A motor's cup-shaped rotor is clamped on a 10 mm shaft by an M10 nut, with up to 5 kN. Something must carry that clamp force from the cup's floor to the inner ring of the bearing below, and turn with them at up to 2,550 rpm.

Take the bearing's upper face as zero. The bearing is 10 x 19 x 5 mm, and its inner ring is about 12.9 mm across. A fixed wave washer, 15.6 mm inside, rests on the outer ring up to 1 mm. Above it a fixed lip with a 16.5 mm bore reaches to 2.5 mm. The underside of the cup's floor lies at 3.48 mm and is flat over a 16 mm circle. One is needed in each of 10,000 motors a year.

The two ends ask for different diameters. At the bearing the part may touch only the inner ring, so it is 12.8 mm across there. Under the cup a wider face steadies the rotor, and 15.5 mm stays within the flat circle while leaving 0.5 mm all round inside the fixed lip. The step comes at 1.5 mm, above the wave washer.

It is a plain turned ring, made from 11SMnPb30 bar and faced to length. The length matters most, because it sets the cup's height. The 10.05 mm bore slides over the shaft, and its chamfered ends clear any corner radius.

The smallest contact is at the bearing, between the chamfers: about 32 mm². At 5 kN that is about 160 MPa, which this steel bears without hardening.

CAD program (FreeCAD, mm):

```python
"""Rotor seat, drawn at its height in the motor: the bearing's upper face, the brief's zero, lies at Z = 73.5, and the cup is toward +Z."""

import FreeCAD as App
import Part
from FreeCAD import Vector

B6800 = (10, 19, 5)
MOTOR_BEARING_Z = (42, 68.5)
CUP_T = 1.52
DISH_Z = 78.5
SHAFT_D = 10
SPACER_D = 12.8
ROTOR_SEAT_D = 15.5
ROTOR_SEAT_Z = 75
SPACER_PLAY = 0.05


def turned(outline):
    """A solid of revolution about Z, from its corners (radius, height)."""
    points = [Vector(r, 0, z) for r, z in outline]
    face = Part.Face(Part.makePolygon(points + points[:1]))
    return face.revolve(Vector(0, 0, 0), Vector(0, 0, 1), 360)


WAVE_Z = MOTOR_BEARING_Z[1] + B6800[2]

z0, z1, r = WAVE_Z, DISH_Z - CUP_T, (SHAFT_D + SPACER_PLAY) / 2
spacer = turned([
    (r + 0.3, z0),
    (r, z0 + 0.3),
    (r, z1 - 0.3),
    (r + 0.3, z1),
    (ROTOR_SEAT_D / 2 - 0.2, z1),
    (ROTOR_SEAT_D / 2, z1 - 0.2),
    (ROTOR_SEAT_D / 2, ROTOR_SEAT_Z + 0.2),
    (ROTOR_SEAT_D / 2 - 0.2, ROTOR_SEAT_Z),
    (SPACER_D / 2, ROTOR_SEAT_Z),
    (SPACER_D / 2, z0 + 0.2),
    (SPACER_D / 2 - 0.2, z0),
])

result = spacer
Part.show(result)
```
